In a clockwork toy motor this part keeps the mainspring, a 7 mm wide coil up to 25 mm across on a 5 mm core, on the 0.5 mm steel cover plate and away from wheels that turn from 12.0 mm above that plate; the spring's outer end hooks on to it at 13 mm radius and pulls with 5.2 N. It also carries a spindle parallel to the plate, 10.4 mm above it and 6.2 mm to the side of the core's axis, with journals of 1.5 mm at the foot and 2 mm above. Along the spindle, from the point abreast of the core, a pinion 5.3 mm in diameter lies from −6.0 to −2.0 mm, a 2.5 mm shaft, ringed by teeth at 9.75 mm radius, crosses at −14.3 mm and a 15 mm disc begins at +25.0 mm; 200,000 a year run in oil.

One folded sheet can be wall, fence and bearing bracket, so I stamp it from 0.5 mm DC01, tinned.

The flat floor lies 7.6 mm above the cover plate and leaves 0.6 mm of side play for the spring. Three guards, 8 mm wide, are bent down round it with their inner faces at 12.9 mm radius. The spring's end hooks round one of them. A lug on each guard passes through the cover plate and is bent over. The core runs clear through a 5.4 mm hole, so a push on it never loads the cage.

Two ears are bent up for the spindle, with holes of 1.6 and 2.1 mm. They stand 30 mm apart, just below the pinion and just short of the disc, which keeps the spindle steady. The lower ear is cut out of the floor, and the window it leaves takes the pinion, which would otherwise touch the sheet. The window's far edge keeps the pinion from wandering.

CAD program (build123d, mm):

```python
"""Spring cage. Parts the spring from the wheels and carries the spark spindle in two ears; x runs along the spindle. The arbor passes clear through it.
The origin lies on the axis of the spring's core, at the underside of the floor, 7.6 mm above the cover plate; z points away from that plate."""

from math import cos, radians, sin
from build123d import *

MODULE = 0.5
MAIN_TEETH = 54
CRANK_PINION_TEETH = 10
WHEEL_TEETH = 48
PINION_TEETH = 8
SPARK_PINION_L = 4
BEARING_D = 2.1
END_PLAY = 0.1
PIVOT_HOLE = 1.6
CRANK = (-2, 75)
ARBOR_ANGLE, CROWN_ANGLE = 52, -10
SHEET_T, SHEET_R, FRAME_X = 0.5, 0.4, 9.5
LUG_W = 3
LUG_L = 2
LUG_R = 0.3
CAGE_WINDOWS, CAGE_WINDOW_D = ((5, 6), (6.5, -5), (-6.5, -3)), 5.5
CAGE_X, CAGE_R, CAGE_HOLE, GUARD_W, GUARD_ANGLES, EAR_W, EAR_SLIT = -1.9, 12.5, 5.4, 8, (-45, 75, 195), 4.5, 0.6
SPINDLE_X = 0.9
SPINDLE_TILT = 38
PINION_AT = 8.3
UPPER_EAR_AT = 38.5


def step(start, length, angle):
    """The point that lies at a length and an angle from another."""
    return start[0] + length * cos(radians(angle)), start[1] + length * sin(radians(angle))


def pitch_radius(teeth):
    return MODULE * teeth / 2


ARBOR = step(CRANK, pitch_radius(MAIN_TEETH + CRANK_PINION_TEETH), ARBOR_ANGLE)
CROWN = step(CRANK, pitch_radius(WHEEL_TEETH + PINION_TEETH), CROWN_ANGLE)
SPINDLE_ANGLE = 90 + SPINDLE_TILT
CROWN_IN_CAGE = Vector(CROWN[0] - ARBOR[0], CROWN[1] - ARBOR[1]).rotate(Axis.Z, -SPINDLE_ANGLE)


def edge_at(plane, x, y, bearing):
    """The root of a flange on a sheet that stands on a plane: y points out over the edge, at that bearing."""
    return Plane(plane.location * Pos(x, y) * Rot(0, 0, bearing - 90))


def bend(root, width, angle, t=SHEET_T, radius=SHEET_R, formed=True):
    """Bends the sheet on from a root, toward +z if the angle is positive, and gives the plane on which it goes on."""
    with BuildSketch(Plane(root.origin, x_dir=root.x_dir, z_dir=-root.y_dir)) as section:
        Rectangle(width, t, align=(Align.CENTER, Align.MIN))
    if not formed:
        length = radians(abs(angle)) * (radius + t / 2)
        extrude(section.sketch, -length)
        return Plane(root.location * Pos(0, length))
    height = t + radius if angle > 0 else -radius
    revolve(section.sketch, Axis(root.origin + root.z_dir * height, root.x_dir * (1 if angle > 0 else -1)), abs(angle))
    return Plane(root.location * Pos(0, 0, height) * Rot(angle, 0, 0) * Pos(0, 0, -height))


def leaf(root, width, length, t=SHEET_T, corner=0):
    """A flat run of sheet from a root, and the root at its far end."""
    with BuildSketch(root) as flat:
        Rectangle(width, length, align=(Align.CENTER, Align.MIN))
        if corner:
            fillet(flat.vertices().group_by(Axis.Y)[-1], corner)
    extrude(flat.sketch, t)
    return Plane(root.location * Pos(0, length))


def tab(root, width, through, angle, length, formed):
    """A tab that passes through a wall and is bent over on it after fitting."""
    if through > LUG_R:
        root = leaf(root, width, through - LUG_R)
    leaf(bend(root, width, angle, radius=LUG_R, formed=formed), width, length, corner=min(width / 2 - 0.3, length - 0.5))


formed = True

u, v = CROWN_IN_CAGE.X, CROWN_IN_CAGE.Y
guard, ear, set_back = GUARD_W / 2, EAR_W / 2, SHEET_T + SHEET_R
lower, upper = u + PINION_AT - END_PLAY - set_back, u + UPPER_EAR_AT - set_back
hole_at = SPINDLE_X - CAGE_X - set_back
with BuildPart() as cage:
    with BuildSketch():
        first, second, third = ([step(step((0, 0), CAGE_R, bearing), side * guard, bearing + 90) for side in (-1, 1)] for bearing in GUARD_ANGLES)
        Polygon(*first, (CAGE_R - 2, v - ear - 1), (CAGE_R, v - ear), (upper, v - ear), (upper, v + ear), (CAGE_R, v + ear), *second,
                (lower, v + ear + 2.5), (lower - 3, v + ear + 2.5), *third, align=None)
        Circle(CAGE_HOLE / 2, mode=Mode.SUBTRACT)
        with Locations(*CAGE_WINDOWS):
            Circle(CAGE_WINDOW_D / 2, mode=Mode.SUBTRACT)
        # The lower ear is cut from this window, whose far edge stops the pinion
        with Locations((lower, v)):
            Rectangle(set_back + SPARK_PINION_L + 0.5, EAR_W + 2 * EAR_SLIT, align=(Align.MIN, Align.CENTER), mode=Mode.SUBTRACT)
    extrude(amount=SHEET_T)
    for root, hole in ((lower, PIVOT_HOLE), (upper, BEARING_D)):
        plane = bend(edge_at(Plane.XY, root, v, 0), EAR_W, 90)
        leaf(plane, EAR_W, hole_at + 1.9, corner=1.5)
        with BuildSketch(plane):
            with Locations((0, hole_at)):
                Circle(hole / 2)
        extrude(amount=SHEET_T, mode=Mode.SUBTRACT)
    # Three guards hold the spring in; its outer end hooks round the first
    for bearing in GUARD_ANGLES:
        plane = bend(Plane(Rot(0, 0, bearing - 90) * Pos(0, CAGE_R)), GUARD_W, -90)
        tab(leaf(plane, GUARD_W, FRAME_X + CAGE_X - SHEET_R), LUG_W, SHEET_T, -90, LUG_L, formed)

result = cage.part
```
